First gear of a reduction that lifts balls in a table tennis launcher. Distances run along the shaft from the motor's face.

- Shaft: 2 mm, with a flat 0.5 mm deep from 3.2 to its tip at 9.5 mm.
- Mating gear: acetal, 60 teeth, module 0.8, 20°, profile shift -0.3. Its axis is 28.8 mm away and its teeth lie between 3.3 and 7.1 mm.
- A fixed plate ends at 3.0 mm, and a fixed stub stands at 10.5 mm.
- Ratio 5:1; 5,600 rpm in both directions.
- Torque up to about 8 mN m in a jam.
- It must stay on the shaft without a screw, run quietly, and need no regular greasing.
- 10,000 a year.

The ratio fixes 12 teeth. So few would be undercut at the root, and avoiding that takes a profile shift of (17 - 12)/17 = 0.29. I use +0.3, which also matches the mating gear's -0.3 and keeps the 28.8 mm centre distance.

In a jam the tooth force is only 8/4.8 = 1.7 N, so strength decides little. Noise and wear do: nylon runs better on an acetal gear than acetal on itself. It is injection moulded, with teeth and bore in one half of the mould so that they stay concentric.

The teeth are 4.8 mm long and overlap the gear at both ends. A 6 mm hub, 2 mm long, adds 1.5 mm of grip on the shaft. The D-shaped bore is 1.98 mm, a light press on the 2 mm shaft, and its flat carries the torque.

CAD program (build123d, mm):

```python
"""Motor pinion. z = 0 is where teeth and hub meet, 8.0 mm from the motor's face; +z points toward the motor."""

import math
from build123d import *

DRAFT = 0.6
FEED_MODULE = 0.8
PINION_TEETH = 12
SHIFT = 0.3
PINION_FACE = 4.8
PINION_HUB = 2
FEED_SHAFT_D = 2
FEED_FLAT = 0.5
CUT = Mode.SUBTRACT


def tan(angle):
    return math.tan(math.radians(angle))


def polar(radius, angle, centre=(0, 0)):
    return (centre[0] + radius * math.cos(math.radians(angle)), centre[1] + radius * math.sin(math.radians(angle)))


def outline(*points):
    """A closed face of lines; a point in a list of its own is the middle of an arc."""
    edges, here, via = [], points[0], None
    for point in (*points[1:], points[0]):
        if isinstance(point, list):
            via = point[0]
            continue
        edges.append(Edge.make_three_point_arc(here, via, point) if via else Edge.make_line(here, point))
        here, via = point, None
    face = Face(Wire(edges))
    return face if face.normal_at().Z > 0 else -face


def teeth(module, count, shift=0.0, only=None):
    """Points of involute teeth, 20 degrees, with a tooth on the x axis."""
    pitch = module * count / 2
    base, tip, root = pitch * math.cos(math.radians(20)), pitch + module * (1 + shift), pitch - module * (1.25 - shift)
    unwound = lambda r: math.degrees(math.sqrt(max((r / base) ** 2 - 1, 0)) - math.acos(min(base / r, 1)))
    half = math.degrees((math.pi / 2 + 2 * shift * tan(20) - 0.09) / count) + unwound(pitch)  # backlash 0.18 module a pair
    start = max(base, root)
    mid, points = (start + tip) / 2, []
    for k in only or range(count):
        at = lambda r, side: polar(r, k * 360 / count + side * (half - unwound(r)))
        foot = lambda side: [at(root, side)] * (root < start)
        points += [*foot(-1), at(start, -1), [at(mid, -1)], at(tip, -1), at(tip, 1), [at(mid, 1)], at(start, 1), *foot(1)]
    return points


def d_shape(grow):
    r, x = FEED_SHAFT_D / 2 + grow, FEED_SHAFT_D / 2 - FEED_FLAT + grow
    y = math.sqrt(r * r - x * x)
    return outline((x, -y), (x, y), [(-r, 0)])


with BuildPart() as pinion:
    extrude(outline(*teeth(FEED_MODULE, PINION_TEETH, SHIFT)), PINION_FACE)
    with BuildSketch():
        Circle(3)
    extrude(amount=-PINION_HUB, taper=DRAFT)
    extrude(d_shape(-0.01), PINION_FACE, both=True, mode=CUT)

result = pinion.part
```
